The two handle heads of a bolt cutter hinge on one pin. The same pin must let the user shift one head against the other, to make up for worn cutting edges.

Going down from the upper face of the outer head:
- upper cheek, 5.3 mm thick, hole 12.5 mm;
- a 14.4 mm gap with the inner head's 14 mm tongue, hole 10.5 mm;
- lower cheek, 5.3 mm thick, hole 8.5 mm, in line with the upper one.

Requirements:
- Shift the tongue's axis against the cheeks' by at least 1 mm in all, in steps, with ordinary spanners.
- A fixed lug on the upper face, 4 mm high, has a flat side 7.25 mm from the cheeks' axis. It may be used to hold the setting.
- The tongue pushes across the pin with 21 kN, shared by the cheeks.
- The hinge must swing freely when the pin is tight. Play under 0.1 mm.
- 10,000 a year.

To shift the tongue, the pin's middle journal stands 0.6 mm off the axis of the other two. Half a turn moves it by 1.2 mm. The hexagon head, 14 mm across flats, has a flat 7 mm from the axis, so it drops in beside the lug with 0.25 mm to spare. That gives six settings, held by the lug and not by friction.

The journals step down, 12.46, 10.46 and 8.46 mm, so each passes the holes above it, even with the offset. The smallest carries half the load: 10.5 kN / 56 mm² = 190 N/mm².

The middle journal is long enough to seat on the lower cheek, and the nut on the M8 thread clamps it there. The head stays 0.6 mm clear of the upper face, so a tight nut doesn't pinch the cheeks on the tongue.

The bolt is cold headed in 23MnB4. The offset journal is turned, and after hardening to 38 HRC all three are ground.

The part in CadQuery (millimetres):

```python
"""Eccentric bolt, on the cheeks' axis. z = 0 is the underside of its head, 0.6 mm above the outer head's upper face."""

import cadquery as cq
from math import cos, radians, sin, tan

LOCK_ANGLE = 55  # from the centre bolt to its lock lug
ECCENTRICITY = 0.6
SETTING = LOCK_ANGLE - 10  # of the offset as new; one flat opens the tips by 0.1 mm, the four others close them by 0.15 to 0.6
PIVOT_PLAY = 0.04  # off each journal
JAW_T = 14
HEAD_T = 25
SLOT_W = JAW_T + 0.4
SMALL_AF = 14
CROWN, CROWN_ANGLE = 0.95, 30  # a head's flat top, as a share of its width, and the chamfer round it
SMALL_HEAD_H = 6
UPPER_HOLE, TONGUE_HOLE, LOWER_HOLE = 12.5, 10.5, 8.5  # of the eccentric
BIG_M, SMALL_M = 12, 8
PITCH = {BIG_M: 1.75, SMALL_M: 1.25}
TAIL_SHANK = HEAD_T - 1
ECCENTRIC_L = 39
HEAD_GAP = 0.6  # under the eccentric's head: its nut clamps the middle journal on the lower cheek and doesn't pinch the fork
CHEEK_T = (HEAD_T - SLOT_W) / 2
HEAD_TURN = LOCK_ANGLE - 30  # brings a flat of the eccentric's head to the lug
AXIAL, OFFSET = (0, 0), (ECCENTRICITY * cos(radians(SETTING - HEAD_TURN)), ECCENTRICITY * sin(radians(SETTING - HEAD_TURN)))
JOURNALS = [(UPPER_HOLE, AXIAL, HEAD_GAP + CHEEK_T - 0.3), (TONGUE_HOLE, OFFSET, HEAD_GAP + CHEEK_T + SLOT_W),
            (LOWER_HOLE, AXIAL, HEAD_GAP + TAIL_SHANK)]


def turned(points):
    """A solid of revolution from points (r, z) about Z."""
    return cq.Workplane("XZ").polyline(points).close().revolve(360, (0, 0, 0), (0, 1, 0))


def hexagon(af, height):
    """A hexagon on z = 0, with its top corners chamfered."""
    land = CROWN * af / 2
    head = cq.Workplane("XY").polygon(6, af / cos(radians(30))).extrude(height)
    return head.intersect(
        turned([(0, 0), (af, 0), (af, height - (af - land) * tan(radians(CROWN_ANGLE))), (land, height), (0, height)])
    )


af = SMALL_AF
head_h = SMALL_HEAD_H
journals = JOURNALS
thread = SMALL_M
length = ECCENTRIC_L

part = (
    cq.Workplane("XY")
    .circle(thread / 2)
    .extrude(-length)
    .faces("<Z")
    .edges()
    .chamfer(PITCH[thread] / 2)
)
for hole, offset, depth in journals:
    part = part.union(cq.Workplane("XY").center(*offset).circle((hole - PIVOT_PLAY) / 2).extrude(-depth))

result = part.union(hexagon(af, head_h))
```
